This cover closes one side of a pool robot, holds its two axles and guards the track. Heights are from the floor, lengths from the drive wheel's axis, depths outward from the post tips.

- Four 10 mm posts with 3.4 mm holes: at ±64, 101 high, and ±104, 44 high. Guide rollers turn on the upper two up to depth −2.5, and the cover must keep them on.
- 10 mm axles at ±191, 52 high, ending at depth 7.5. Wheel bushes turn up to depth −11.
- Track: outer edge at depth −4.5. Round the drive wheel, 112 high, its outside has a 29.7 mm radius; its teeth are 3 mm and must not jump. Round the wheels on the axles its outside has a 38 mm radius.
- Wheel flanges reach depth −1.5, and the drive wheel's screw 2.6.
- Inward, the tub's side wall stands at depth −34.5, and the rollers' brushes, 52 mm in radius, end at −35.5.
- The bumper passes 161 high at the middle. Stay 15 mm off the floor and within depth 15.

Each axle end may be pushed up with 250 N, and the track draws the axles together with as much. Sun, pool water, screwdriver access. 40,000 a year.

A moulded ASA shell, 2.5 mm thick, keeps its looks in the sun. It rises to a hump 148 mm high over the drive wheel and stays 22 mm off the floor. Above the wheels on the axles it reaches inward as a fender; lower down only a short lip remains, so the track stays open to flushing.

Each axle enters its socket by 18 mm. A 13 mm wide lead-in draws the axle out against the track's pull while the cover goes on. Ribs 6 mm deep tie each socket to the two nearest posts, so that the 250 N goes into the posts and not into the thin face.

The posts' tips enter 2 mm deep recesses, which locate the cover and relieve its four 4.2 mm screws of shear. The heads lie sunk in wells. The bosses round the upper recesses end 0.5 mm off the guide rollers and keep them on.

Over the drive wheel two curved shoes stand 1 mm off the track. It can lift 1 mm of its teeth's 3, and so stays in mesh. The shape is symmetrical, so one tool serves both sides.

The model, in CadQuery:

```python
"""Side cover. x runs along the robot from the drive wheel's axis, y up from the floor, and z outward from the robot's middle: the post tips, the brief's depth 0, lie at z = 214.5."""

import math
import cadquery as cq

THIN = 2.5  # the cover's wall
RIB = 1.6
ROOT = 1
DRAFT = 0.6
CLEAR = {2.9: 3.3, 3: 3.4, 3.5: 3.9, 4.2: 4.6, 5: 5.5}
WELL = {3.5: 8, 4.2: 9.4}  # room for a screw's head and its driver
ROLLER_Y, ROLLER_R = 191, 52
AXLE_D = 10
HUB_OUT_X = 185
BUSH_T = 1.5
BAND = 3.5
LUG_H = 3
END_BOSS_L = 17
DRIVE_Z = 112
DRIVE_R = 23.2
GUIDE_Y, GUIDE_Z = 64, 101
POST_Y, POST_Z, POST_D, POST_END = 104, 44, 10, 214.5
POSTS = [(s * y, z) for y, z in ((GUIDE_Y, GUIDE_Z), (POST_Y, POST_Z)) for s in (-1, 1)]
COVER_X, COVER_IN, COVER_LIP_X, COVER_EDGE = 225, 181, 215, 5
COVER_END_Y, COVER_END_Z, COVER_END_R = 193, 55, 33
FENDER_Y, FENDER_Z, FENDER_CUT_Z = 208, 94, 88.5
HUMP_Z, HUMP_R, HUMP_BLEND = 148, 156, 25
COVER_RIB_H, END_FLOAT, SOCKET_LEAD = 6, 0.5, 1.5
SOCKET_X = HUB_OUT_X + END_BOSS_L + BUSH_T + END_FLOAT
SHOE_GAP, SHOE_T, SHOE_X, SHOE_FROM, SHOE_TO = 1, 2.2, 196, 26, 63  # over the track's lugs at the drive wheel


def tan(degrees):
    return math.tan(math.radians(degrees))


def post(points, d, z0, z1, draft=DRAFT):
    """Round posts or core pins at the points, d across at z0 and narrowing toward z1."""
    height = abs(z1 - z0)
    base, along = cq.Vector(0, 0, z0), cq.Vector(0, 0, z1 - z0)
    if draft:
        pin = cq.Solid.makeCone(d / 2, d / 2 - height * tan(draft), height, base, along)
    else:
        pin = cq.Solid.makeCylinder(d / 2, height, base, along)
    return cq.Workplane("XY").pushPoints(points).eachpoint(lambda at: pin.moved(at))


def rib(a, b, z0, z1, t=RIB):
    """A drafted rib from point a to point b, t thick at its root z0."""
    length, lean = math.dist(a, b), abs(z1 - z0) * tan(DRAFT)
    plane = cq.Plane(
        origin=((a[0] + b[0]) / 2, (a[1] + b[1]) / 2, z0),
        xDir=(b[0] - a[0], b[1] - a[1], 0),
        normal=(0, 0, 1),
    )
    return (
        cq.Workplane(plane)
        .rect(length, t)
        .workplane(offset=z1 - z0)
        .rect(length - 2 * lean, t - 2 * lean)
        .loft(ruled=True)
    )


def polar(radius, angle):
    return radius * math.cos(math.radians(angle)), radius * math.sin(math.radians(angle))


def cover_body(inset):
    """The side cover as a solid, or the room inset inside it."""
    z0 = COVER_IN - bool(inset)
    hump_x = math.sqrt(HUMP_R**2 - (FENDER_Z - HUMP_Z + HUMP_R) ** 2)
    side_y = COVER_END_Z + math.sqrt(COVER_END_R**2 - (FENDER_Y - COVER_END_Y) ** 2)
    profile = (
        cq.Workplane("XY", origin=(0, 0, z0))
        .moveTo(-COVER_END_Y, COVER_END_Z - COVER_END_R)
        .lineTo(COVER_END_Y, COVER_END_Z - COVER_END_R)
        .threePointArc((COVER_END_Y + COVER_END_R, COVER_END_Z), (FENDER_Y, side_y))
        .lineTo(FENDER_Y, FENDER_Z)
        .lineTo(hump_x, FENDER_Z)
        .threePointArc((0, HUMP_Z), (-hump_x, FENDER_Z))
        .lineTo(-FENDER_Y, FENDER_Z)
        .lineTo(-FENDER_Y, side_y)
        .threePointArc((-COVER_END_Y - COVER_END_R, COVER_END_Z), (-COVER_END_Y, COVER_END_Z - COVER_END_R))
        .close()
    )
    face = cq.Face.makeFromWires(profile.val())
    for x, y, radius in ((hump_x, FENDER_Z, HUMP_BLEND), (FENDER_Y, side_y, 2), (FENDER_Y, FENDER_Z, 7)):
        corners = [v for v in face.Vertices() if math.dist((abs(v.X), v.Y), (x, y)) < 0.01]
        face = face.fillet2D(radius, corners)
    return (
        cq.Workplane("XY", origin=(0, 0, z0))
        .newObject(face.outerWire().offset2D(0.8 - inset))
        .toPending()
        .extrude(COVER_X - inset - z0, taper=1)
        .faces(">Z")
        .edges()
        .fillet(COVER_EDGE - inset)
    )


def cover_relief():
    """Below the fenders only a short lip is left, so that the track shows."""
    return (
        cq.Workplane("YZ")
        .polyline([(0, COVER_IN - 5), (FENDER_CUT_Z + 1, COVER_IN - 5), (FENDER_CUT_Z - 1, COVER_LIP_X), (0, COVER_LIP_X)])
        .close()
        .extrude(COVER_X + 60, both=True)
    )


def shoe_outline(r, t, z):
    """The curved slot of a track shoe at height z, t thick about the radius r."""
    middle = (SHOE_FROM + SHOE_TO) / 2
    r_in, r_out = r - t / 2, r + t / 2
    return (
        cq.Workplane("XY", origin=(0, DRIVE_Z, z))
        .moveTo(*polar(r_out, SHOE_FROM))
        .threePointArc(polar(r_out, middle), polar(r_out, SHOE_TO))
        .tangentArcPoint(polar(r_in, SHOE_TO), relative=False)
        .threePointArc(polar(r_in, middle), polar(r_in, SHOE_FROM))
        .tangentArcPoint(polar(r_out, SHOE_FROM), relative=False)
        .close()
        .val()
    )


def track_shoes():
    """Two curved walls over the drive wheel, webbed to the hump: the track can lift 1 of its teeth's 3, and so can't jump."""
    r = DRIVE_R + BAND + LUG_H + SHOE_GAP + SHOE_T / 2
    root = COVER_X - THIN + 0.5
    middle = (SHOE_FROM + SHOE_TO) / 2
    tip_t = SHOE_T - 2 * (root - SHOE_X) * tan(DRAFT)
    shoe = cq.Workplane(
        obj=cq.Solid.makeLoft([shoe_outline(r, SHOE_T, root), shoe_outline(r, tip_t, SHOE_X)], True)
    )
    web = rib(polar(r, middle), polar(2 * r, middle), root, SHOE_X + 1).translate((0, DRIVE_Z, 0))
    x, y = polar(r + SHOE_T / 2, middle)
    y += DRIVE_Z
    return (
        shoe.union(web)
        .edges(cq.selectors.BoxSelector((x - 2, y - 2, SHOE_X + 5), (x + 2, y + 2, root - 5)))
        .fillet(ROOT)
        .intersect(cover_body(THIN / 2))
        .mirror("YZ", union=True)
    )


def rings(edge, points):
    """Whether an edge is the root of a post at one of the points."""
    c = edge.Center()
    return abs(c.z - COVER_X + THIN) < 0.01 and any(math.dist((c.x, c.y), at) < 6 for at in points)


def joins_shoe(edge):
    """Whether an edge joins a track shoe or its web to the inside of the cover."""
    c = edge.Center()
    on_face = abs(c.z - COVER_X + THIN) < 0.01
    on_hump = math.hypot(c.x, c.y - DRIVE_Z) > 41
    return 10 < abs(c.x) < 40 and c.y > DRIVE_Z and (on_face or on_hump)


def make_side_cover():
    inner = COVER_X - THIN
    sockets = [(-ROLLER_Y, ROLLER_R), (ROLLER_Y, ROLLER_R)]
    cover = (
        cover_body(0)
        .cut(cover_body(THIN))
        .cut(cover_relief())
        .union(post(POSTS, POST_D + 4.4, inner + 0.5, POST_END - 2))
        .edges()
        .filter(lambda e: rings(e, POSTS))
        .fillet(ROOT)
    )
    cover = (
        cover.union(post(sockets, AXLE_D + 2 * THIN, inner + 0.5, SOCKET_X))
        .union(track_shoes())
        .edges()
        .filter(lambda e: rings(e, sockets) or joins_shoe(e))
        .fillet(ROOT / 2)  # a larger root would sink in the face
    )
    for s in (-1, 1):  # ribs carry the axle sockets to the screws
        ring = [(s * ROLLER_Y, ROLLER_R), (s * POST_Y, POST_Z), (s * GUIDE_Y, GUIDE_Z)]
        for a, b in zip(ring, ring[1:] + ring[:1]):
            cover = cover.union(rib(a, b, inner + 0.5, inner - COVER_RIB_H))
    cover = cover.union(rib((-POST_Y, POST_Z), (POST_Y, POST_Z), inner + 0.5, inner - COVER_RIB_H))
    return (
        cover.cut(post(sockets, AXLE_D + 0.04, inner, SOCKET_X, -0.5))
        .cut(post(sockets, AXLE_D + 2 * SOCKET_LEAD, SOCKET_X, SOCKET_X + 2 * SOCKET_LEAD, 30))  # draws the axle out against the track's pull
        .cut(post(POSTS, POST_D + 0.5, POST_END - 2, POST_END, 4))
        .cut(post(POSTS, WELL[4.2], COVER_X, POST_END + THIN, 1))
        .cut(post(POSTS, CLEAR[4.2], COVER_X, POST_END - 1, 0))
    )


result = make_side_cover()
```
